On the flank of a robot's cast turret is an opening through which fitters reach the slack of the cable harness. It needs a removable cover.

The opening is 234 mm long and 42 mm high. It sits centrally in a raised, machined rim whose face is about 269.5 × 67.5 mm. Measured from the centre of the opening, four M5 threads lie at ±126 mm along and ±24 mm up.

The cover carries no load beyond knocks and a hand leaning on it. It turns with the robot, so nothing may rattle or catch a sleeve. Dust and drips of cooling water must stay out; sealing compound goes between the faces. Please plan for 1,000 a year.

Nothing here calls for depth: the cables lie behind the rim, and the rim is flat. The cover is a plain plate, laser-cut from 3 mm DC01 without a fold, so one cut makes it.

I size it at 270 × 68 mm, which brings its edge flush with the rim to within about 0.3 mm. No ledge is left to hold water or catch a sleeve, and the corners have a 7 mm radius. It overlaps the opening by 18 mm at each end and 13 mm along each side, which gives the compound a broad face.

Four 5.5 mm holes at ±126 and ±24 mm take the M5 screws. They are 252 mm apart along the plate, so I prefer 3 mm to thinner sheet: it keeps the long edges on the compound and resists a leaning hand. The cover weighs about 0.43 kg and is easily held while the screws go in.

CAD program (build123d, mm):

```python
"""Duct cover."""

from typing import NamedTuple
from build123d import *

FRONT = Vector(1, 0, 0)
LEFT = Vector(0, 1, 0)
CLEAR = {3: 3.4, 4: 4.5, 5: 5.5, 6: 6.6, 8: 9, 10: 11, 12: 13.5, 16: 18}
THICK_SHEET = 3


def facing(out, x=0, y=0, z=0):
    """The plane through a point that looks one way."""
    return Plane((x, y, z), x_dir=LEFT if abs(out.X) == 1 else FRONT, z_dir=out)


class Holes(NamedTuple):
    """Like holes at spots of a face. kind: plain, tapped or reamed; sink: diameter and depth of a counterbore."""

    face: Plane
    spots: list
    d: float
    depth: float
    kind: str = "plain"
    blind: bool = False
    sink: tuple = (0, 0)

    def places(self, lift=0):
        return [self.face.location * Pos(u, v, lift) for u, v in self.spots]

    def heads(self):
        return self.places(-self.sink[1])


def grid(us, vs):
    return [(u, v) for u in us for v in vs]


DUCT_FACE = 222
DUCT_TAPS = Holes(facing(LEFT, -21, DUCT_FACE, 233), grid((-126, 126), (-24, 24)), 5, 11, "tapped", True)
DUCT_COVER = (270, 68)


def lift(height):
    return Pos(0, 0, height)


with BuildPart() as part:
    with BuildSketch():
        RectangleRounded(*DUCT_COVER, 7)
    extrude(amount=THICK_SHEET)
    with Locations(*DUCT_TAPS.spots):
        Hole(CLEAR[5] / 2)

result = part.part
```
